Here we want the blade for a five-bladed fan that turns anticlockwise, seen from above, in a duct of 325 mm radius. It hovers at 5,200 rpm with air passing at 66 m/s, and peaks at 7,000 rpm, where the five blades together lift about 1.5 kN and the duct the rest. The root lies flat between a hub flange and a ring, both 85 mm in radius and 12 mm apart, outside a central boss of 25 mm radius. Two 10 mm shoulder screws through flange and ring hold each blade, at 46 and 70 mm from the axis. Rain and grit go through the duct. Four fans per aircraft turn this way, so 600 blades a year.

Spin loads the blade far more than lift does: about 0.28 kg at 0.16 m and 733 rad/s pulls 24 kN, and I allow 25. I forge it in 7075-T6, since 600 a year can carry a die, then mill the root and ream its holes.

Five roots side by side set the width. At 36 mm they leave about 2 mm between neighbours near the boss. Through a hole the root keeps 288 mm², so 87 MPa.

In hover the air meets the blade at 41° at 140 mm radius and at about 21° near the tip. The pitch falls from 53° to 29.5° to match, 9 to 12° steeper than the flow. The chord is widest, 104 mm, at 175 mm radius. Thickness drops from 10 mm beside the root to 3.6 mm near the tip, which keeps mass inboard. The tip's corners reach 322.4 mm and clear the duct by 2.6 mm.

CAD program (CadQuery, mm):

```python
"""Anticlockwise blade."""

import math
import cadquery as cq


def sin(a):
    return math.sin(math.radians(a))


def cos(a):
    return math.cos(math.radians(a))


BOTH = (-1, 1)  # lower and upper
HUB_R = 85
BOSS_R = 25
TANG_T = 12
TANG_W = 36
BLADE_BOLT_RS = (46, 70)
SHOULDER = (10, 25)
AEROFOILS = [(100, 60, 30, 10), (116, 82, 53, 6.5), (140, 100, 53, 5), (175, 104, 47, 4.2), (215, 98, 41, 4), (265, 87, 34.5, 4), (319, 72, 29.5, 3.6), (321, 69, 29.5, 1.8)]  # radius, chord, pitch angle, thickness
CAMBER = 0.04
BLADE_EDGE = 1.8


def blade_sections(hand):
    """From root to tip, each section's lower and upper side as three edges that run from the leading to the trailing edge."""
    def tang(x, t, way):
        points = [cq.Vector(x, hand * y, way * z) for y, z in ((TANG_W / 2, 0), (TANG_W / 2 - 2, t / 2), (2 - TANG_W / 2, t / 2), (-TANG_W / 2, 0))]
        return [cq.Edge.makeLine(a, b) for a, b in zip(points, points[1:])]

    def aerofoil(x, chord, pitch, t, way):
        def point(s, h):
            return cq.Vector(x, hand * s * cos(pitch), s * sin(pitch) + h / cos(pitch))

        half, edge, belly = chord / 2, way * BLADE_EDGE / 2, way * (2 * t / 3 - BLADE_EDGE / 6) + CAMBER * chord
        side = [point(half - 0.4, edge), point(0.7 * half, belly), point(-0.1 * half, belly), point(0.4 - half, edge)]
        return [
            cq.Edge.makeLine(point(half, 0), side[0]),
            cq.Edge.makeBezier(side),
            cq.Edge.makeLine(side[-1], point(-half, 0)),
        ]

    roots = [(BOSS_R + 1.5, 3), (BOSS_R + 3, TANG_T), (HUB_R + 2, TANG_T)]
    return [[e for way in BOTH for e in tang(*root, way)] for root in roots] + [[e for way in BOTH for e in aerofoil(*sizes, way)] for sizes in AEROFOILS]


hand = 1

sections = blade_sections(hand)
skin = [cq.Face.makeRuledSurface(a, b) for near, far in zip(sections, sections[1:]) for a, b in zip(near, far)]
ends = [cq.Face.makeFromWires(cq.Wire.assembleEdges(sections[k])) for k in (0, -1)]
blade = cq.Workplane(obj=cq.Solid.makeSolid(cq.Shell.makeShell(skin + ends)))

bolt_holes = (
    cq.Workplane("XY")
    .pushPoints([(r, 0) for r in BLADE_BOLT_RS])
    .circle(SHOULDER[0] / 2)
    .extrude(TANG_T, both=True)
)

result = blade.cut(bolt_holes)
```
